On each digit of a hand-worn sensor, a soft strip 12 mm wide and 1.5 mm thick passes through a small block and must slide there as the finger bends, without lifting out. The lid for that block sits on a top face 25 × 6 mm, with M2 screws 10 mm either side of the middle; the strip's seat lies 1.2 mm below that face in a window 16 mm wide, and 1.5 mm rubber cords, which should be held, run beside the strip at 7 mm from the middle. Sleeves brush over it, the lid may rise up to 3 mm above the block, and 250 are needed a year.

The lid must hold two cords but leave the strip between them free. The 1.2 mm gap under a flat lid would squeeze both by 0.3 mm.

So the underside has a relief 12.4 mm wide and 0.6 mm deep. Over the strip the gap becomes 1.8 mm, which leaves 0.3 mm of play. The cords start at 6.25 mm from the middle, just outside the relief, and stay pinched.

The plate is 25 × 6 × 2 mm, flush with the block, and keeps 1.4 mm of thickness over the strip. Its long top edges have a 1 mm radius so that sleeves don't catch. Two 2.4 mm holes clear the M2 screws.

PETG printing suits this small plate. It is printed on its top, so the relief faces upward and needs no support.

CAD program (build123d, mm):

```python
"""Middle cap."""

from build123d import *

ON = (Align.CENTER, Align.CENTER, Align.MIN)
FIT = 0.2  # play on each side of the strip
M2_CLEAR = 2.4
BLOCK_W = 25
BLOCK_T = 6
CAP_T = 2
SCREW_PITCH = 20
CAP_R = 1
CAP_RELIEF = 0.6
STRIP_W = 12


def plain_cap():
    with BuildPart() as cap:
        Box(BLOCK_W, BLOCK_T, CAP_T, align=ON)
        fillet(cap.edges().filter_by(Axis.X).group_by(Axis.Z)[-1], CAP_R)
        with GridLocations(SCREW_PITCH, 0, 2, 1):
            Hole(M2_CLEAR / 2)
    return cap.part


plain = plain_cap()
with BuildPart() as cap:
    add(plain)
    Box(STRIP_W + 2 * FIT, BLOCK_T, CAP_RELIEF, align=ON, mode=Mode.SUBTRACT)

result = cap.part
```
